This cover closes the gearcase that is also a robot's right wheel arm, and carries the arm's outer pivot. Datum: pivot axis at the motor's face; x forward, y up, z outboard.

The case rim is at z 15, 21.8 mm in radius round the axle at x −57.1, and 20 mm inside. Its holes for three 2.2 mm tapping screws are at x −5, y ±15.9 and at x −80.3, y 0. The 7 mm wheel shaft ends at z 17.2 and loads the cover with up to 30 N. Two 2 mm gear pins at x −15 and −33.9 end at z 16.9. The outer pivot turns in an 8.3 mm seat, z 19.8 to 21.8.

A spring pulls rearward with 14.6 N, 32 mm above the pivot. At 27° of drop the arm must stop on an edge at x −14.9, y 23.8. By then it must have pushed back by 1.5 mm a switch lever whose tip is at x −7.9, y 25 to 28, reaching out to z 10.6. Dusty; 30,000 yearly.

Closing the case, pivoting, taking the spring, stopping the arm and working the switch can all be done by one moulding. I choose PA6-GF30 for stiffness.

The plate is 2.5 mm thick, held by three screws and located by a lip inside the case wall. A 7.2 mm hole is the wheel shaft's plain bearing: 30 N over 7 x 2.3 mm is 1.9 MPa. It is blind, because through an open hole dust would enter by the 0.1 mm gap round the shaft and wear the bearing and gears. To clear the shaft's end by 0.3 mm it ends at z 17.5, where the flat plate would leave no floor at all. So a 10 mm boss rises outside to z 18.7 and closes it with 1.2 mm; that stays 1.1 mm clear of the wall with the pivot's seat. Blind 2.14 mm holes support the gear pins. The outer pivot is an 8 mm stub on an 11 mm shoulder, cored to avoid a thick lump.

A horn rises above the pivot, with a notch for the spring's eye. Where it leaves the case it is 8.4 mm wide, so the stress is 14.6 x 18/(2.5 x 8.4²/6) = 9 MPa. The mould is gated at the horn's tip, so the fibres run along it. The horn's rear face is the stop.

A 3.6 mm peg on the horn reaches inboard to z 8.5 and overlaps the switch lever by about 2 mm.

The model, in CadQuery:

```python
"""Right arm cover."""

import math
import cadquery as cq

DRAFT = 0.75
PLAY = 0.2
SMALL_CLEAR_D = 2.5
STAGES = [(0.5, 12, 48), (0.6, 13, 50), (0.8, 12, 46)]
CENTRES = [m * (a + b) / 2 for m, a, b in STAGES]
LAYER_B = (9.8, 14.4)
CASE_DEPTH = 15
PIN_D = 2
PIN_REST = PIN_D + 0.18
MOTOR_SCREW = 8.5
ARM = sum(CENTRES)  # pivot to axle
ARM_COVER_T, ARM_END_R = 2.5, 21.8
ARM_SCREWS = [(-5, 15.9), (-5, -15.9), (-ARM - 23.2, 0)]
TRUNNION_R = 4
HORN_Z, HORN_BACK, HORN_NOTCH, HORN_FRONT = 32, -2.5, 1.2, 7.3
DROP_PEG, DROP_PEG_D, DROP_PEG_L = (5, 26.5), 3.6, 6.5  # on the horn, ahead of and above the pivot; it meets the switch in the last 3 of the wheel's 26 of drop


def polar(r, angle, about=(0, 0)):
    return about[0] + r * math.cos(math.radians(angle)), about[1] + r * math.sin(math.radians(angle))


def tan(angle):
    return math.tan(math.radians(angle))


def level(z):
    return cq.Workplane("XY", origin=(0, 0, z))


def hull(*circles, z=0, grow=0):
    """The outline that a band takes round circles (x, y, r), given anticlockwise."""
    circles = [(x, y, r + grow) for x, y, r in circles]
    pairs = list(zip(circles, circles[1:] + circles[:1]))
    ways = [math.degrees(math.atan2(b[1] - a[1], b[0] - a[0]) - math.acos((a[2] - b[2]) / math.dist(a[:2], b[:2]))) for a, b in pairs]
    band = level(z).moveTo(*polar(circles[0][2], ways[-1], circles[0]))
    for (a, b), before, way in zip(pairs, ways[-1:] + ways[:-1], ways):
        middle = before + (way - before) % 360 / 2
        band = band.threePointArc(polar(a[2], middle, a), polar(a[2], way, a))
        band = band.lineTo(*polar(b[2], way, b))
    return band.close()


def post(d, z0, z1, at=(0, 0), draft=DRAFT):
    """A round boss or cored hole, d across at z0, narrowing toward z1."""
    height = abs(z1 - z0)
    direction = cq.Vector(0, 0, 1 if z1 > z0 else -1)
    return cq.Workplane(obj=cq.Solid.makeCone(d / 2, d / 2 - height * tan(draft), height, cq.Vector(at[0], at[1], z0), direction))


def pins(d, z0, z1, points):
    return level(z0).pushPoints(points).circle(d / 2).extrude(z1 - z0)


def arm_plan(z, grow=0):
    return hull((-0.6, -MOTOR_SCREW, 5.5), (0, 0, 5.9), (-0.6, MOTOR_SCREW, 5.5), (-ARM, 0, ARM_END_R), z=z, grow=grow)


ARM_PINS = [(-CENTRES[0], 0), (-CENTRES[0] - CENTRES[1], 0)]


def make_right_arm_cover():
    z0, z1 = CASE_DEPTH, CASE_DEPTH + ARM_COVER_T
    nose = (HORN_FRONT, DROP_PEG[1] + 2.4)
    horn = (
        level(z0)
        .polyline([
            (HORN_BACK, 0), (5.8, 0), (5.8, 13), (HORN_FRONT, DROP_PEG[1] - 2), nose,
            (HORN_NOTCH, HORN_Z - 0.8), (HORN_NOTCH, HORN_Z + 0.8),
            (2.8, HORN_Z + 1.6), (2.8, HORN_Z + 3.2), (HORN_BACK, HORN_Z + 3.2),
        ])
        .close()
        .extrude(ARM_COVER_T)
    )
    horn = horn.edges("|Z and >Y").fillet(0.8)
    horn = horn.edges("|Z").edges(cq.selectors.NearestToPointSelector((*nose, (z0 + z1) / 2))).fillet(1.5)
    horn = (
        horn.edges("|Z")
        .edges(cq.selectors.BoxSelector((HORN_NOTCH - 0.1, HORN_Z - 0.9, z0), (HORN_NOTCH + 0.1, HORN_Z + 0.9, z1)))
        .fillet(0.5)
    )

    ribs = (
        arm_plan(z0, -1.9).extrude(-1.2)
        .cut(arm_plan(z0, -2.9).extrude(-1.2))
        .intersect(level(z0).center(-ARM, 0).rect(30, 60).extrude(-1.2))
    )

    cover = (
        arm_plan(z0).extrude(ARM_COVER_T)
        .union(pins(6, z0, z1, ARM_SCREWS))
        .union(horn)  # the horn takes the spring and is the lower stop
        .union(post(DROP_PEG_D, z0, z0 - DROP_PEG_L, DROP_PEG))
        .union(ribs)
        .union(pins(5.4, LAYER_B[1] + PLAY, z1 + 0.9, ARM_PINS))
        .union(pins(10, LAYER_B[1] + PLAY, z1 + 1.2, [(-ARM, 0)]))  # shuts dust out of the wheel shaft's bearing
    )

    # outer pivot
    cover = cover.union(level(z1).circle(5.5).extrude(2.1)).union(level(z1).circle(TRUNNION_R).extrude(5))

    return (
        cover.cut(post(4.6, z0, z1 + 3.2))
        .cut(pins(7.2, 10, z1, [(-ARM, 0)]))
        .cut(pins(PIN_REST - 0.04, 10, z1 - 0.4, ARM_PINS))
        .cut(pins(SMALL_CLEAR_D, 10, 20, ARM_SCREWS))
    )


result = make_right_arm_cover()
```
